Design the backbone of a grab's curved tine. Positions are in mm from the hinge axis, x outward and z up, with the tine closed.

- Hinge tube: 125 in diameter.
- Two side plates join the backbone to the tube and carry a cylinder pin at (360, 0). Between them, on that pin, turns a bearing 50 wide in an eye of 57 radius.
- The blade's inner face has a radius of 562 about (250, -712), from 56° above horizontal round to the bottom. It then runs straight inward, falling at 17.5°.
- A tooth joins on 300 along this straight, 129 deep from the blade's inner face.
- The point, at (-517, -1538), sees up to 28 kN while closing, or 10 kN sideways.
- Refuse fills the space inside the curve.
- 180 a year.

One plate of S355, 50.8 mm thick, does the whole job. This thickness suits the 50 mm bearing: the side plates lie flat on the web, and the gap they leave is right for the cylinder's eye.

The outer edge follows the blade's inner face. The inner edge is a hollow of 358 mm radius, which leaves the web about 235 mm deep just past the side plates and 129 mm at the tooth. At the deep place, closing bends it by 40 kN m, or 86 MPa. Ten kN sideways twists it by 15.7 kN m there, about 90 MPa in shear. A deeper web would take room from the refuse.

Near the hinge, the plate ends in a hollow of 125 mm diameter that seats on the tube. Its upper edge slopes away below the cylinder's eye.

Flame cutting handles this thickness, and the outline needs no machining.

The part in FreeCAD (millimetres):

```python
"""Web. The tine's backbone, from the hinge tube to the tip. It is drawn flat, about the hinge axis: x is outward, y is the brief's z, and z runs across the plate from its middle."""

import math
import FreeCAD as App
import Part
from FreeCAD import Vector


def sin(degrees):
    return math.sin(math.radians(degrees))


def cos(degrees):
    return math.cos(math.radians(degrees))


T13 = 12.7
T51 = 50.8
BLADE_CENTRE, BLADE_R, BLADE_T = (250, -712), 575, T13
BLADE_SLOPE = 17.5
TIP_JOINT, TIP_DEEP = 300, 142  # the butt weld lies back where the web is deep
WEB_HOLLOW = (237, -745, -358)
HUB_D = 125


def outline(*rounds):
    """A plate's outline, anticlockwise and straight from one (x, y, radius) to the next: a negative radius is a hollow, none is a corner."""
    rounds = [(Vector(p[0], p[1], 0), p[2] if len(p) > 2 else 0) for p in rounds]
    runs = []
    for (a, ra), (b, rb) in zip(rounds, rounds[1:] + rounds[:1]):
        heading = math.degrees(math.atan2(b.y - a.y, b.x - a.x) + math.asin((ra - rb) / (b - a).Length))
        out = Vector(sin(heading), -cos(heading), 0)
        runs.append((a + out * ra, b + out * rb, out, b, rb))
    edges = []
    for (start, end, out, centre, radius), following in zip(runs, runs[1:] + runs[:1]):
        edges.append(Part.LineSegment(start, end).toShape())
        if radius:
            middle = centre + (out + following[2]).normalize() * radius
            edges.append(Part.Arc(end, middle, following[0]).toShape())
    return Part.Face(Part.Wire(edges))


def on_blade(along, inward):
    """A point of the tine's straight part: from the end of the roll toward the tip, and in from the blade's outer face."""
    r = BLADE_R - inward
    return (BLADE_CENTRE[0] + r * sin(BLADE_SLOPE) - along * cos(BLADE_SLOPE), BLADE_CENTRE[1] - r * cos(BLADE_SLOPE) - along * sin(BLADE_SLOPE))


profile = outline((15, -40), (30, -138), (405, -386), WEB_HOLLOW, on_blade(TIP_JOINT, TIP_DEEP), on_blade(TIP_JOINT, BLADE_T),
                  (*BLADE_CENTRE, BLADE_R - BLADE_T), (240, -32), (30, 25))
profile.translate(Vector(0, 0, -T51 / 2))
web = profile.extrude(Vector(0, 0, T51))
web = web.cut(Part.makeCylinder(HUB_D / 2, 2 * T51, Vector(0, 0, -T51)))

result = web
Part.show(result)
```
